- Compresses air to 8 bar in a cast-iron cylinder, 51 mm bore, 40 mm stroke, at 2,850 rpm.
- Datum: the piston pin's axis, on the cylinder's centreline.
- Pin: 11.97 mm across, 39.5 mm long, free to turn, kept in by two 12 × 1 mm internal circlips.
- Connecting rod's eye: 20 mm outside, 15 mm wide, swinging 12 degrees each way.
- At top dead centre the valve plate is 24.55 mm above the datum. The inlet reed, 0.35 mm thick, lies flat under it, with its underside at 24.2 mm; the piston must touch neither.
- At bottom dead centre the crank's counterweight comes up to 37 mm below the datum.
- Rings, bought: two compression rings 51 × 2 mm, one oil ring 51 × 3 mm, all 46.6 mm inside.
- Splash oil from below; the crown is hot.
- 20,000 a year.

Low moving mass and good heat flow call for aluminium. A356 is cast in a gravity die, then turned, and reamed for the pin.

The crown stands 23.5 mm above the pin and stops 1.05 mm under the valve plate and 0.7 mm under the inlet reed, so little compressed air is left to expand again. It is 4.5 mm thick: as a clamped disc of 20 mm radius it sees 0.75 × 0.8 × (20 / 4.5)² = 12 MPa.

The skirt is 50.9 mm across. Aluminium outgrows iron by about 0.05 mm over a 100 K rise, half of the 0.1 mm clearance. The ring lands, nearer the heat, are 50.6 mm.

The oil ring sits lowest, and 2.5 mm holes behind it return the scraped oil. Groove roots are 46 mm, so the rings can float.

Bosses hang from the crown on both sides of a 16 mm slot for the rod. The skirt ends 18.5 mm below the pin, clear of the counterweight.

CAD program (CadQuery, mm):

```python
"""Piston."""

from math import cos, radians, sin, tan
import cadquery as cq

BORE = 51
CROWN_Z = 23.5
SKIRT_Z = -18.5
PISTON_D, LAND_D, DIE_STOCK, RING_ROOT, RING_GROOVES = 50.9, 50.6, 1.2, 46, [(17.5, 2), (13.5, 2), (8.5, 3)]
OIL_RETURN = (10, 2.5)  # height and size of the holes behind the oil ring
PIN_D = 12
CIRCLIP_Y = 19.9
CIRCLIP_GROOVE = (12.5, 1.1)
ROD_HALF = 7.5


def turned(*corners):
    """Revolves a half section of (radius, length) corners."""
    return cq.Workplane("XZ").polyline(corners).close().revolve(360, (0, 0, 0), (0, 1, 0))


def ear(radius, reach, flare=6):
    """A round-ended lug that flares toward its root, which lies at +z."""
    a = radians(flare)
    x, y, root = radius * sin(a), radius * cos(a), radius / cos(a) + reach * tan(a)
    return (
        cq.Workplane("XZ")
        .moveTo(y, -x)
        .lineTo(root, reach)
        .lineTo(-root, reach)
        .lineTo(-y, -x)
        .threePointArc((0, -radius), (y, -x))
        .close()
    )


def make_ring(bore, d, length):
    """A plain ring, which cuts a piston-ring groove."""
    return cq.Workplane("XY").circle(d / 2).circle(bore / 2).extrude(length)


# the hollow under the crown, with the pin bosses left standing
room = (
    turned((0, SKIRT_Z - DIE_STOCK), (22.4, SKIRT_Z - DIE_STOCK), (22, -2), (20.3, 6), (20, CROWN_Z - 4.5), (0, CROWN_Z - 4.5))
    .faces(">Z")
    .edges()
    .fillet(2)
    .cut(ear(8.5, 24, 3).extrude(26, both=True))
)

# the drafted gap for the rod between the bosses
draft = 2 * 30 * tan(radians(1))
rod_gap = (
    cq.Workplane("XY", origin=(0, 0, CROWN_Z - 4.5))
    .rect(30, 2 * ROD_HALF + 1)
    .workplane(offset=-30)
    .rect(30 + draft, 2 * ROD_HALF + 1 + draft)
    .loft()
)
room = room.union(rod_gap)

piston = turned(
    (0, SKIRT_Z), (PISTON_D / 2, SKIRT_Z), (PISTON_D / 2, RING_GROOVES[2][0]), (LAND_D / 2, RING_GROOVES[2][0]),
    (LAND_D / 2, CROWN_Z - 0.5), (LAND_D / 2 - 0.5, CROWN_Z), (0, CROWN_Z),
).cut(room)

for z, width in RING_GROOVES:
    piston = piston.cut(make_ring(RING_ROOT, BORE, width).translate((0, 0, z)))

piston = piston.cut(cq.Workplane("XZ").circle(PIN_D / 2).extrude(30, both=True))
piston = piston.cut(
    cq.Workplane("YZ", origin=(0, 0, OIL_RETURN[0])).circle(OIL_RETURN[1] / 2).extrude(30, both=True)
)
for way in (-1, 1):
    piston = piston.cut(
        cq.Workplane("XZ")
        .workplane(offset=way * CIRCLIP_Y)
        .circle(CIRCLIP_GROOVE[0] / 2)
        .extrude(way * CIRCLIP_GROOVE[1])
    )

result = piston
```
